- A mobile base needs a guard against kicks along the foot of its front and rear ends. The same piece serves both.
- Heights are from the floor; plan sizes are from the base's long middle plane.
- It lies on the skirt's outer face: upright 2 mm sheet, curved in plan at 752 mm radius for 14° to each side, then flat for 4 mm before a tighter corner.
- Below it, a rubber bumper ends at 154.7 mm. Its ribs stand 4.5 mm off the skirt and must touch a wall first.
- Above it, the front has a panel opening that starts at 173 mm.
- At each side a corner strip begins at the end of the 4 mm flat.
- Shoes and trolley wheels knock it. Floors are mopped.
- 200 a year.

Knocks call for metal, and the ribs of the bumper limit how far it may stand out. A 2 mm strip stays 2.5 mm behind them. I use 5052-H32, which rolls easily and resists wet floors.

The strip runs from 155 to 173 mm, so it clears the bumper by 0.3 mm and stops level with the panel opening. It is laser-cut as a flat band 18 mm high and rolled to the skirt's 752 mm radius. Each end runs 3 mm onto the flat, which leaves a 1 mm joint to the corner strip and keeps that joint off both curves.

It is bonded on, so neither strip nor skirt needs holes and no screw head catches a shoe. Powder coating comes after rolling.

CAD program (CadQuery, mm):

```python
"""End strip."""

import math
import cadquery as cq


def polar(radius, *angles):
    return [(radius * math.cos(math.radians(a)), radius * math.sin(math.radians(a))) for a in angles]


END_R, END_ARC, PLAN_FLAT, HALF_LENGTH = 750, 14, 4, 378  # the skirt's inside
SHEET = 2
BUMPER_TOP = 155
STRIP_TOP = 173


def front(out, along):
    """The front seen from above, so far outside the skirt's inner face: the arc's start, middle and end,
    and the ends of the flats that run on from it."""
    start, middle, end = [
        (x, y + END_R - HALF_LENGTH) for x, y in polar(END_R + out, -90 - END_ARC, -90, -90 + END_ARC)
    ]
    dx, dy = polar(along, END_ARC)[0]
    return (start[0] - dx, start[1] + dy), start, middle, end, (end[0] + dx, end[1] + dy)


inner = front(SHEET, PLAN_FLAT - 1)
outer = front(2 * SHEET, PLAN_FLAT - 1)

result = (
    cq.Workplane("XY", origin=(0, 0, BUMPER_TOP))
    .moveTo(*outer[0])
    .lineTo(*outer[1])
    .threePointArc(outer[2], outer[3])
    .lineTo(*outer[4])
    .lineTo(*inner[4])
    .lineTo(*inner[3])
    .threePointArc(inner[2], inner[1])
    .lineTo(*inner[0])
    .close()
    .extrude(STRIP_TOP - BUMPER_TOP)
)
```
